- Third point of support for a small toy robot that drives on two wheels and turns on the spot.
- Turns on a fixed 2 mm steel pin that lies crosswise, 9 mm above the floor and 38.5 mm behind the wheel axle.
- Runs in a slot at least 5.9 mm wide, with its roof 9.8 mm above the pin.
- Carries about 0.45 N in normal running. When the robot spins, the floor passes under it exactly sideways.
- May be pulled by a child with 90 N.
- Hard floors and tables, with dust and hair; no grease.
- 200,000 a year.

In a spin this roller cannot roll at all; it slides along its own pin. A soft tread would grip and hold the robot back, so the roller is plain hard acetal, which also runs dry on steel. With friction of 0.3 the drag is only 0.45 x 0.3 = 0.14 N.

The pin's height sets the diameter at 18 mm. The rim is crowned by 0.6 mm, so it touches the floor near its middle and has no sharp edge to catch when it slides.

The hub is 5.4 mm wide and leaves 0.5 mm of side play in the slot. The rim is 4.8 mm wide, so only the hub can rub. The bore is 2.2 mm, with a lead-in at both ends. A 1.6 mm web joins hub and rim, which keeps the sections thin for moulding. The mould parts at the crown, and each half forms one side.

The model, in OpenSCAD:

```openscad
// Follower. A crowned roller, hard enough to skid when the robot spins.
//
// Drawn about the middle of its bore, with the pin's axis along z.

$fn = 96;

FOLLOWER_R = 9;
FOLLOWER_WIDE = 5.4;
FOLLOWER_PIN_D = 2;

half = FOLLOWER_WIDE / 2;
bore_r = FOLLOWER_PIN_D / 2 + 0.1;

// The crown: an arc that falls by crown_drop at the rim's edges.
crown_drop = 0.6;
crown_half = half - 0.3;
crown_r = (pow(crown_half, 2) + pow(crown_drop, 2)) / (2 * crown_drop);
crown_angle = asin(crown_half / crown_r);
crown_steps = 24;

crown = [
    for (i = [0 : crown_steps])
        let (a = crown_angle * (1 - 2 * i / crown_steps))
        [FOLLOWER_R - crown_r + crown_r * cos(a), crown_r * sin(a)]
];

// One face of the roller, from the rim in to the bore.
face = [
    [7.2, half - 0.3],
    [7, 0.8],
    [2.7, 0.8],
    [2.5, half],
    [bore_r + 0.25, half],
    [bore_r, half - 0.3]
];

module profile() {
    polygon(concat(
        crown,
        [for (p = face) [p.x, -p.y]],
        [for (i = [len(face) - 1 : -1 : 0]) face[i]]
    ));
}

rotate_extrude() profile();
```
